This piece sets the angle of a small wood-feeding gauge on a router table. Datum: pivot axis and this piece's underside, which lies 0.3 mm above the table; x is the feed direction.

- M4 studs rise from a sliding bar at x 0 and x −30 mm. Knurled nuts with 7 mm seats clamp the piece at any angle, at least 60° each way.
- A line along the bar's centre serves as index; whole degrees must be readable.
- A fence rail 90 mm long and 19 mm high is carried in front, its back at x 9 mm, by two M4 screws at y ±32 mm, z 9.7 mm.
- Hand loads only; it must stay flat when clamped.
- Dry workshop, bare hands.
- 1,500 a year, with no money for press tools.

Sheet steel gives a flat dial and an upright for the rail in one piece. Laser cutting and one bend need no press tool, and zinc plating protects it from hands. At 1.5 mm the DC01 sheet is stiff enough for hand loads.

The dial is a half disc of 45 mm radius behind the pivot. A 4.2 mm hole fits the front stud. The rear stud runs in an arc slot of 30 mm radius and 4.5 mm width, narrow enough for the nut's 7 mm seat to bear on both edges. The slot's ends stop the swing at 88° each way.

Marks for every degree are engraved near the rim, with longer ones at fives and tens, and read against the bar's line.

The front is bent up to 14.5 mm, with its outer face at x 9 mm. The rail's two 4.5 mm holes start more than 4 mm above the bend, so bending does not distort them.

The model, in FreeCAD:

```python
"""Protractor."""

import FreeCAD as App
import Part
from FreeCAD import Vector
from math import cos, degrees, radians, sin

CLEAR = {4: 4.5, 5: 5.5, 6: 6.6}
PAD_H = 0.3
DIAL_R, DIAL_T, BEND_R, DIAL_FACE, DIAL_H = 45, 1.5, 1.5, 9, 14.5
ARC_R, ARC_W, SWING, STUD_D, PIVOT_HOLE = 30, 4.5, 88, 4, 4.2
ARC_END = SWING - degrees((ARC_W - STUD_D) / 2 / ARC_R)
DIAL_TICKS, DIAL_TICK_W, DIAL_TICK_DEPTH, DIAL_RIM = (6, 4.5, 3), 0.15, 0.3, 0.5
RAIL_H = 19
RAIL_Z = 0.5
RAIL_SCREW_Y = 32


def ticks(last, lengths):
    """Each length of tick with its places on a scale: the tens, the fives and the rest."""
    return zip(lengths, (range(0, last + 1, 10), range(5, last, 10), [n for n in range(last) if n % 5]))


def on_arc(radius, angle):
    """The point at an angle from the middle of the dial's arc."""
    return Vector(-radius * cos(radians(angle)), radius * sin(radians(angle)), 0)


def edge_at(shape, x, y, z):
    """The edge whose middle is nearest to a point."""
    return min(shape.Edges, key=lambda e: e.CenterOfMass.distanceToPoint(Vector(x, y, z)))


# bent plate
profile = Part.makePolygon([
    Vector(x, -DIAL_R, z)
    for x, z in [
        (0, 0),
        (DIAL_FACE, 0),
        (DIAL_FACE, DIAL_H),
        (DIAL_FACE - DIAL_T, DIAL_H),
        (DIAL_FACE - DIAL_T, DIAL_T),
        (0, DIAL_T),
        (0, 0),
    ]
])
dial = Part.Face(profile).extrude(Vector(0, 2 * DIAL_R, 0))
dial = dial.makeFillet(BEND_R, [edge_at(dial, DIAL_FACE - DIAL_T, 0, DIAL_T)])
dial = dial.makeFillet(BEND_R + DIAL_T, [edge_at(dial, DIAL_FACE, 0, 0)])
dial = dial.makeFillet(1, [edge_at(dial, DIAL_FACE - DIAL_T / 2, y, DIAL_H) for y in (-DIAL_R, DIAL_R)])

# half disc
half_disc = Part.makeCylinder(DIAL_R, DIAL_T, Vector(0, 0, 0), Vector(0, 0, 1), 180)
half_disc = half_disc.rotated(Vector(0, 0, 0), Vector(0, 0, 1), 90)
dial = dial.fuse(half_disc).removeSplitter()

# pivot hole and arc slot
inner, outer = ARC_R - ARC_W / 2, ARC_R + ARC_W / 2
dial = dial.cut(Part.makeCylinder(PIVOT_HOLE / 2, DIAL_T))
tip = on_arc(ARC_R, ARC_END) + Vector(sin(radians(ARC_END)), cos(radians(ARC_END)), 0) * (ARC_W / 2)
slot = Part.Wire([
    Part.Arc(on_arc(outer, -ARC_END), Vector(-outer, 0, 0), on_arc(outer, ARC_END)).toShape(),
    Part.Arc(on_arc(outer, ARC_END), tip, on_arc(inner, ARC_END)).toShape(),
    Part.Arc(on_arc(inner, ARC_END), Vector(-inner, 0, 0), on_arc(inner, -ARC_END)).toShape(),
    Part.Arc(on_arc(inner, -ARC_END), Vector(tip.x, -tip.y, 0), on_arc(outer, -ARC_END)).toShape(),
])
dial = dial.cut(Part.Face(slot).extrude(Vector(0, 0, DIAL_T)))

# rail screw holes
for y in (-RAIL_SCREW_Y, RAIL_SCREW_Y):
    dial = dial.cut(
        Part.makeCylinder(CLEAR[4] / 2, DIAL_FACE, Vector(0, y, RAIL_Z + RAIL_H / 2 - PAD_H), Vector(1, 0, 0))
    )

# scale
for length, marks in ticks(180, DIAL_TICKS):
    tick = Part.makeBox(
        length,
        DIAL_TICK_W,
        DIAL_TICK_DEPTH,
        Vector(DIAL_R - DIAL_RIM - length, -DIAL_TICK_W / 2, DIAL_T - DIAL_TICK_DEPTH),
    )
    dial = dial.cut([tick.rotated(Vector(0, 0, 0), Vector(0, 0, 1), 90 + n) for n in marks])

result = dial
Part.show(result)
```
